One part has to press a foam gasket (45 mm outside, 35 mm inside, 1.5 mm thick, to be squeezed to 1 mm) against a speaker and its chamber at 17 mm above the table for the life of a bedside lamp, and also hold the lamp's USB-C board against plug forces up to 20 N. With x and y from the centre line and y to the rear, 5 mm chamber bosses end at 15.5 mm at 26 mm radius (0, 110, 180, 270 degrees); the lamp's floor, 10 to 12 mm high, has an opening 35.4 mm round, 29 mm wide to y = 28.1 and 13.4 mm wide to y = 29.4. The board is 28.4 mm wide from y = 13.6 to 27.8, 1 mm thick with its top at 5.1 mm, and has screw holes at (±10.5, 17) and a socket 8.9 by 3.3 mm with its mouth at y = 29; a cable plug 9 by 3.1 mm must pass down behind the speaker, where the chamber's ribs end at 17 mm. Four studs of the lamp's base stand under the board at (±8, 25.5) and (±6, 15) and end at 3.9 mm, 0.2 mm short of it.

A gasket that pushes for years makes plain plastic creep, so this is PBT with 30% glass, injection moulded. The plate is 3 mm thick with its face at 16 mm, which sets the 1 mm gap for the foam. Pockets 0.5 mm deep take the chamber's bosses, and the uneven screw pattern fits one way only.

A snout, 35 mm outside and 32 mm inside, leads the sound into the opening of the lamp's floor. A skirt behind it fills the rest of that opening.

The board hangs on two 5.4 mm bosses. Beside them, toes 1.4 mm thick stand 0.1 mm in front of its edge and take the plug's push, at a contact pressure of 20 / (2 × 1.4 × 0.6) = 12 MPa. A saddle 13 mm wide stands on the board round the socket and rises to the chamber's ribs, so a lifted plug pushes on the chamber. The board's front then levers down on its two screws: 20 N of lift, 20 mm behind the socket's mouth, puts 20 × (49 − 27.8) / (27.8 − 17) = 39 N on them, or 20 N each, which 2 mm screws this deep in the bosses bear many times over. A plug that is pressed down bends the board by 0.2 mm, until the base's studs take it. The saddle is hollow, 10 mm wide inside, and lets the cable's plug through.

CAD program (FreeCAD, mm):

```python
"""Speaker ring. Presses the gasket on the speaker's rim and the chamber's mouth. Its snout leads the sound into the opening of the lamp's floor, and its apron carries the port board."""

import math
import FreeCAD as App
import Part
from FreeCAD import Vector

RIB = 1.2
DRAFT = 1
LEAST_DRAFT = 0.5
BORE_DRAFT = 0.6
PLAY = 0.2  # a side, between mouldings
FIT = 2 * PLAY  # on a diameter
LEAD_IN = 0.4
HOOD_W = 100
PANEL_OUT_Y = 29.2
PORT_W, PORT_FRONT_Y, PORT_REAR_Y, PORT_TOP_Z = 28.4, 13.6, 27.8, 5.1
BAY_W = PORT_W + 3 * PLAY
PORT_SCREWS, PORT_BOSS = [(-10.5, 17), (10.5, 17)], 5.4
PORT_STOP_X, PORT_STOP_Y = 11.5, 12.2  # toes in front of the board take the push of the plug
SADDLE_W, SADDLE_WALL, SADDLE_Y, SADDLE_IN_Y = 13, 1.5, 21.5, 27.4  # stands on the board round the socket
USB_SHELL = (8.94, 3.26)
USB_OPENING = (9.2, 3.5)  # for USB Type-C; a grip of 12.5 x 6.5 clears table and body
PORT_Z = PORT_TOP_Z + USB_SHELL[1] / 2
MOUTH_Z = 17
GASKET_D = 45
GASKET_BORE = 35
RING_TOP_Z, RING_T, RING_SEAT_Z, SNOUT_Z, SNOUT_D, SNOUT_BORE = 16, 3, 14, 11, 35, 32
RING_SCREW_R, RING_SCREW_ANGLES, RING_LUG, RING_POCKET = 26, (0, 110, 180, 270), 8.4, 0.5  # the uneven pattern fits one way only
GUSSET = 4.5
THIN_BOARD = 1
PC_PILOT = 1.75
CLEAR = 2.3
HEAD_ROOM = 4.4
BOSS = 5

ORIGIN, Z_AXIS = Vector(0, 0, 0), Vector(0, 0, 1)


def slope(degrees):
    return math.tan(math.radians(degrees))


def around(radius, angles):
    return [(radius * math.cos(math.radians(a)), radius * math.sin(math.radians(a))) for a in angles]


RING_SPOTS = around(RING_SCREW_R, RING_SCREW_ANGLES)
PORT_UNDER_Z = PORT_TOP_Z - THIN_BOARD


def polygon(points):
    return Part.Face(Part.makePolygon([*points, points[0]]))


def rounded_rectangle(width, depth, corner, z):
    x, y = width / 2, depth / 2
    u, v = x - corner, y - corner
    return Part.Wire([
        Part.makeLine(Vector(-u, -y, z), Vector(u, -y, z)),
        Part.makeCircle(corner, Vector(u, -v, z), Z_AXIS, 270, 360),
        Part.makeLine(Vector(x, -v, z), Vector(x, v, z)),
        Part.makeCircle(corner, Vector(u, v, z), Z_AXIS, 0, 90),
        Part.makeLine(Vector(u, y, z), Vector(-u, y, z)),
        Part.makeCircle(corner, Vector(-u, v, z), Z_AXIS, 90, 180),
        Part.makeLine(Vector(-x, v, z), Vector(-x, -v, z)),
        Part.makeCircle(corner, Vector(-u, -v, z), Z_AXIS, 180, 270),
    ])


def tub(width, depth, corner, rim_z, end_z, edge, draft):
    """A drafted block with round corners that narrows from its rim to its end, where the edge is rounded."""
    inset = abs(end_z - rim_z) * slope(draft)
    rim = rounded_rectangle(width, depth, corner, rim_z)
    end = rounded_rectangle(width - 2 * inset, depth - 2 * inset, corner - inset, end_z)
    block = Part.makeLoft([rim, end], True, True)
    if edge:
        block = block.makeFillet(edge, [e for e in block.Edges if abs(e.CenterOfMass.z - end_z) < 0.001])
    return block


def pins(spots, d, root_z, tip_z, draft=DRAFT, hole=False, lead=0):
    """Drafted bosses or cored holes, d across at the root. lead chamfers a boss's tip or a hole's mouth."""
    length = abs(tip_z - root_z)
    root, tip = d / 2, d / 2 - length * slope(draft)
    if not lead:
        flank = [(root, 0), (tip, length)]
    elif not hole:
        flank = [(root, 0), (tip, length - lead), (tip - lead, length)]
    else:
        flank = [(root + lead, 0), (root, lead), (tip, length)]
    way = math.copysign(1, tip_z - root_z)
    pin = turned([(0, root_z), *[(r, root_z + way * z) for r, z in flank], (0, tip_z)])
    return [pin.translated(Vector(x, y, 0)) for x, y in spots]


def pilots(spots, mouth_z, floor_z, d):
    return pins(spots, d, mouth_z, floor_z, BORE_DRAFT, True, LEAD_IN)


def turned(profile):
    """A body of revolution from (radius, z) corners."""
    return polygon([Vector(r, 0, z) for r, z in profile]).revolve(ORIGIN, Z_AXIS, 360)


def blade(profile, thickness, draft=LEAST_DRAFT):
    """A rib in the XZ plane from (x, z) corners, this thick at its lowest point and thinning upward, or thickening if the draft is negative."""
    low, high = min(z for _, z in profile), max(z for _, z in profile)
    half, thin = thickness / 2, thickness / 2 - (high - low) * slope(draft)
    reach = max(half, thin) + 1
    rib = polygon([Vector(x, -reach, z) for x, z in profile]).extrude(Vector(0, 2 * reach, 0))
    section = [(-half, low), (half, low), (thin, high), (-thin, high)]
    wedge = polygon([Vector(-HOOD_W, y, z) for y, z in section]).extrude(Vector(2 * HOOD_W, 0, 0))
    return rib.common(wedge)


under_z, apron_w, apron_y, inside_w = RING_TOP_Z - RING_T, BAY_W - FIT, PORT_REAR_Y + PLAY / 2, SADDLE_W - 2 * SADDLE_WALL

# The apron's skirt runs on from the snout, and with it closes the opening of the lamp's floor
middle = Vector(0, apron_y / 2, 0)
ring = tub(apron_w, apron_y, 1, RING_TOP_Z, SNOUT_Z, LEAD_IN, LEAST_DRAFT).translated(middle)
ring = ring.cut(tub(apron_w - 2 * RIB, apron_y - 2 * RIB, 0.5, SNOUT_Z, under_z, 0, DRAFT).translated(middle))
disc_r = GASKET_D / 2 + PLAY
ring = ring.fuse(Part.makeCone(disc_r - RING_T * slope(DRAFT), disc_r, RING_T, Vector(0, 0, under_z))).removeSplitter()
lug = tub(2 * RING_LUG, RING_LUG, RING_LUG / 2 - 1, RING_TOP_Z, under_z, 0, DRAFT)
lug = lug.translated(Vector(RING_SCREW_R - RING_LUG / 2, 0, 0))
ring = ring.fuse([lug.rotated(ORIGIN, Z_AXIS, a) for a in RING_SCREW_ANGLES if not 0 < a < 180]).removeSplitter()
ring = ring.fuse(pins([(0, 0)], SNOUT_D, under_z, SNOUT_Z, lead=LEAD_IN)).removeSplitter()

# The saddle frames the socket and stops under the chamber's ribs; the cable's plug passes its window
saddle = tub(SADDLE_W, PANEL_OUT_Y - SADDLE_Y, 0.5, RING_TOP_Z, PORT_TOP_Z, 0, LEAST_DRAFT)
ring = ring.fuse(saddle.translated(Vector(0, (SADDLE_Y + PANEL_OUT_Y) / 2, 0))).removeSplitter()
ring = ring.fuse(Part.makeBox(inside_w, RIB, MOUTH_Z - RING_TOP_Z, Vector(-inside_w / 2, SADDLE_IN_Y, RING_TOP_Z))).removeSplitter()
for from_y, top_z in ((SNOUT_D / 2 + PLAY, RING_SEAT_Z), (GASKET_D / 2 + LEAD_IN, RING_TOP_Z)):
    room = tub(inside_w, SADDLE_IN_Y - from_y, 0.5, PORT_TOP_Z, top_z, 0, LEAST_DRAFT)
    ring = ring.cut(room.translated(Vector(0, (from_y + SADDLE_IN_Y) / 2, 0)))
low, high = PORT_Z - USB_OPENING[1] / 2, PORT_Z + USB_OPENING[1] / 2
wide = (USB_OPENING[0] + PLAY) / 2
narrow = wide - USB_OPENING[1] * slope(DRAFT)
opening = polygon([Vector(x, PANEL_OUT_Y, z) for x, z in ((-wide, low), (wide, low), (narrow, high), (-narrow, high))])
opening = opening.extrude(Vector(0, -GUSSET, 0))
opening = opening.makeFillet(1.3, [e for e in opening.Edges if abs(e.CenterOfMass.z - high) < 0.001 and abs(e.CenterOfMass.x) > 1])
ring = ring.cut(opening).removeSplitter()

# Bosses for the port board, each with a toe in front of its edge
ring = ring.fuse(pins(PORT_SCREWS, PORT_BOSS, under_z, PORT_TOP_Z)).removeSplitter()
boss_y, toe_y = PORT_SCREWS[0][1], PORT_FRONT_Y - PLAY / 2
toe = blade([(PORT_STOP_Y, under_z), (PORT_STOP_Y + PLAY, PORT_UNDER_Z), (toe_y - PLAY, PORT_UNDER_Z), (toe_y, PORT_UNDER_Z + LEAD_IN), (toe_y, PORT_TOP_Z), (boss_y, PORT_TOP_Z), (boss_y, under_z)],
            RIB + PLAY, -LEAST_DRAFT).rotated(ORIGIN, Z_AXIS, 90)
ring = ring.fuse([toe.translated(Vector(side * PORT_STOP_X, 0, 0)) for side in (-1, 1)]).removeSplitter()
ring = ring.cut(pilots(PORT_SCREWS, PORT_TOP_Z, RING_SEAT_Z, PC_PILOT))
ring = ring.cut(pins([(0, 0)], SNOUT_BORE, RING_TOP_Z, SNOUT_Z, hole=True, lead=(GASKET_BORE - SNOUT_BORE) / 2))
ring = ring.cut(pins(RING_SPOTS, BOSS + FIT, RING_TOP_Z, RING_TOP_Z - RING_POCKET, hole=True))
ring = ring.cut(pins(RING_SPOTS, HEAD_ROOM, SNOUT_Z, RING_SEAT_Z, hole=True))
ring = ring.cut(pins(RING_SPOTS, CLEAR, RING_TOP_Z, RING_SEAT_Z, 0, True))

result = ring.removeSplitter()
Part.show(result)
```
